Technicians reach a shoulder joint's plugs through a round opening, 32 mm across, in the middle of its flat rear cover, and this part closes it. The cover is 78 mm across and 3.5 mm thick, with three M2.5 threads right through it on a 39 mm circle about the opening's centre. The opening's edges have 0.5 mm chamfers, so it is 33 mm across at the cover's outer face. A loop of wires lies just inside, so nothing may reach into the opening; the room is dry, no load acts beyond a knock, and 100 are needed a year.

A flat disc does the job: laser-cut 6061-T6 sheet, 1.5 mm thick, with no second operation on its shape.

It lies on the cover's outer face and leaves the opening's full 3.5 mm depth to the wires. Three 2.9 mm holes take M2.5 x 5 screws: 1.5 mm for the disc and 3.5 mm for the thread, so their ends stay flush inside.

The disc is 46 mm across. That leaves 2 mm of metal outside each hole, and 1.55 mm between the hole and the opening's chamfer. It lies on 6.5 mm of the cover all round, which keeps dust and fingers out without a gasket.

CAD program (build123d, mm):

```python
"""Rear hatch."""

import math
from build123d import *

CLEAR = {2: 2.4, 2.5: 2.9, 3: 3.4, 4: 4.5, 5: 5.5, 6: 6.6, 8: 9}
HATCH, HATCH_PCD = (46, 1.5), 39
UP, DOWN = (0, 0, 1), (0, 0, -1)


def spot(at, out=UP, x=None):
    """A place whose z points along out."""
    return Location(Plane(at, x_dir=x, z_dir=out))


def polar(r, angle, z=0):
    return (r * math.cos(math.radians(angle)), r * math.sin(math.radians(angle)), z)


def circle_of(pcd, count, z=0, first=0, out=UP):
    return [spot(polar(pcd / 2, first + 360 * k / count, z), out) for k in range(count)]


def hatch_spots(z):
    return circle_of(HATCH_PCD, 3, z, 0, DOWN)


with BuildPart() as p:
    with BuildSketch():
        Circle(HATCH[0] / 2)
        with Locations(*(s.position for s in hatch_spots(0))):
            Circle(CLEAR[2.5] / 2, mode=Mode.SUBTRACT)
    extrude(amount=-HATCH[1])

result = p.part
```
